Needed: 4,000 a year, two for each circuit breaker, as the fixed pivots on which the handle's lever rocks through 33°. Each stands on the outer face of a 3 mm steel frame, in an 8 mm hole. The lever's leg is 4 mm thick and wants 0.8 mm of play on either side; it sits on the pivot with an open notch 10.2 mm wide, and must not spread off it sideways. Springs press the leg toward the rear with up to 1,190 N. The stud must stay tight in the frame for the breaker's life.

A short stud on each frame leaves the space between the frames free, where a through-shaft would cross it.

The load is small for its size. With the leg slid out against the head, its middle is 1.6 + 2 = 3.6 mm from the frame, so the 7.94 mm spigot sees at most 1,190 × 3.6/49 = 87 MPa. Mild steel S235 is enough, and it is soft enough to rivet. The stud is turned from bar with a long tail, which is closed over inside the frame to a head 11 mm across and 1.2 mm high. No thread can work loose.

From the outside inward:

- **Head, 13.5 × 2 mm:** overlaps the 10.2 mm notch by 1.65 mm a side, and so keeps the leg on.
- **Bearing, 10 × 5.6 mm:** the 4 mm leg plus 0.8 mm on each side. Its pressure is 1,190/(10 × 4) = 30 MPa.
- **Spigot, 7.94 × 3 mm:** fills the frame's hole, and the step above it seats on the frame.

The model, in build123d:

```python
"""Pivot stud."""

from build123d import *

THIN = 4
PIN = 10
SPIGOT = 8
FIT = 0.06
FRAME_T = 3
LEVER_PLAY = 0.8
CUT = Mode.SUBTRACT
RIVET_HEAD = (11, 1.2)
STUD = [(13.5, 2), (PIN, THIN + 2 * LEVER_PLAY), (SPIGOT - FIT, FRAME_T)]
steps = STUD + [RIVET_HEAD]
bore = 0
start = 0

with BuildPart() as part:
    for d, length in steps:
        with BuildSketch(Plane.XY.offset(start)):
            Circle(d / 2)
            if bore:
                Circle(bore / 2, mode=CUT)
        extrude(amount=length)
        start += length

result = part.part
```
